- 160 a year, for the leg joints of a 3 kg walking robot.
- The axle passes through a hollow nylon case and carries an aluminium hub on each side. The hubs turn; the axle stays fast in the case.
- Datum: the middle of the case, which is 32.5 mm wide.
- The case has a reamed seat of 4.92 mm in a 5 mm land at each side.
- The hubs have 5.00 mm bores and lie from 17 to 20 mm from the middle. They need about 0.3 mm of end float.
- An M3x8 screw with a 7.4 mm head closes each end. Its clamping force must not reach the nylon, which creeps.
- Load: up to 100 N on each hub, across the axis.

Two separate studs would each lean in a 5 mm nylon land, so I use one rod right through. Each screw then clamps on the end of the brass, and the nylon carries the press fit and the side load but no clamping.

Drawn C360 brass rod is sawn, faced, tapped and ground to 4.95 mm in one pass. That single diameter is 0.03 over the seats, which holds it, and 0.05 under the hub bores, which run on it. No shoulders are needed, and it goes in from either side.

The length is 40.6 mm: 20.3 each way, which gives the hubs their 0.3 mm of float under the heads. The M3 threads are 11 mm deep, so an 8 mm screw can't bottom. The weakest section is the threaded end at the case face: 100 N × 2.25 mm on a 4.95/3 mm tube gives about 22 MPa. The ends have 0.3 mm chamfers to start the press.

The model, in CadQuery:

```python
"""Hub axle. Pressed through a dummy case; both hubs run on it, and their screws clamp on its ends"""

import cadquery as cq

M3 = 3.0
LEAD_IN = 0.3
HORN_FACE = 20
PIVOT_D, RUNNING_PLAY, END_FLOAT = 5, 0.05, 0.3
AXLE_L = 2 * (HORN_FACE + END_FLOAT)
AXLE_THREAD = 11

r = (PIVOT_D - RUNNING_PLAY) / 2

result = (
    cq.Workplane("XY")
    .cylinder(AXLE_L, r)
    .faces("<Z or >Z")
    .edges()
    .chamfer(LEAD_IN)
    .faces(">Z")
    .workplane()
    .hole(M3, AXLE_THREAD)
    .faces("<Z")
    .workplane()
    .hole(M3, AXLE_THREAD)
)
```
